Please design the lens for the amber signal light in a warehouse robot's front cover. We need 2,000 a year.

Radii are from the body's vertical axis. The cover is 4 mm thick and falls outward by 6 mm in 46. Its curved slot is centred on radius 422, 10 mm wide and 24° long. A level board with 16 amber LEDs lies about 13 mm under the cover's underside.

Ribs and bosses under the cover leave radii 409 to 433 free, over 30° of arc. The lens must close the slot against dust, and a shoe on the cover must not bear on it.

The lens has to pass light, seal a curved slot and stay out of a shoe's way. I mould it in amber polycarbonate, which is tough and needs no separate filter.

It goes in from below. A flange from radius 412 to 432, just under 2 mm thick, follows the cover's slope and takes adhesive tape. It laps the slot by about 5 mm along the sides and nearly 4 mm at the ends, and clears the ribs and bosses.

The raised strip is 9.65 mm wide at its foot and 9.4 at its top, so it enters the slot easily. Its face stops 2.4 mm below the cover's surface, and a shoe bridges the slot.

A groove underneath leaves 2 mm of material over the LEDs. That is close to the flange's thickness, so the part cools evenly. The gate sits on the flange, out of sight.

The model, in OpenSCAD:

```openscad
// Light lens.

$fn = 1440;

COVER_LEVELS = [[236, 448], [242, 402]];  // z and radius at the ends of the sloping top
COVER_WALL = 4;
LENS_R = 422;
LENS_W = 10;
LENS_ARC = 24;
LENS_SUNK = 2.4;

slope = (COVER_LEVELS[1][0] - COVER_LEVELS[0][0]) / (COVER_LEVELS[1][1] - COVER_LEVELS[0][1]);

// Height of the covers' sloping top at radius r, or of a face that far under it.
function roof(r, under = 0) =
    COVER_LEVELS[0][0] + slope * (r - COVER_LEVELS[0][1]) - under * norm([1, slope]);

function section(half_low, half_high, low, high) = [
    for (p = [
        [LENS_R - half_low, low],
        [LENS_R + half_low, low],
        [LENS_R + half_high, high],
        [LENS_R - half_high, high]
    ]) [p[0], roof(p[0], p[1])]
];

module lens_arc(profile, arc) {
    rotate([0, 0, 180 - arc / 2])
        rotate_extrude(angle = arc)
            polygon(profile);
}

difference() {
    union() {
        lens_arc(section(10, 10, COVER_WALL + 2, COVER_WALL + 0.05), LENS_ARC + 1);  // flange for the adhesive tape
        lens_arc(section(LENS_W / 2 - 0.1, LENS_W / 2 - 0.3, COVER_WALL + 1, LENS_SUNK), LENS_ARC - 0.1);
    }
    lens_arc(section(3, 2.5, COVER_WALL + 3, LENS_SUNK + 2), LENS_ARC - 0.7);
}
```
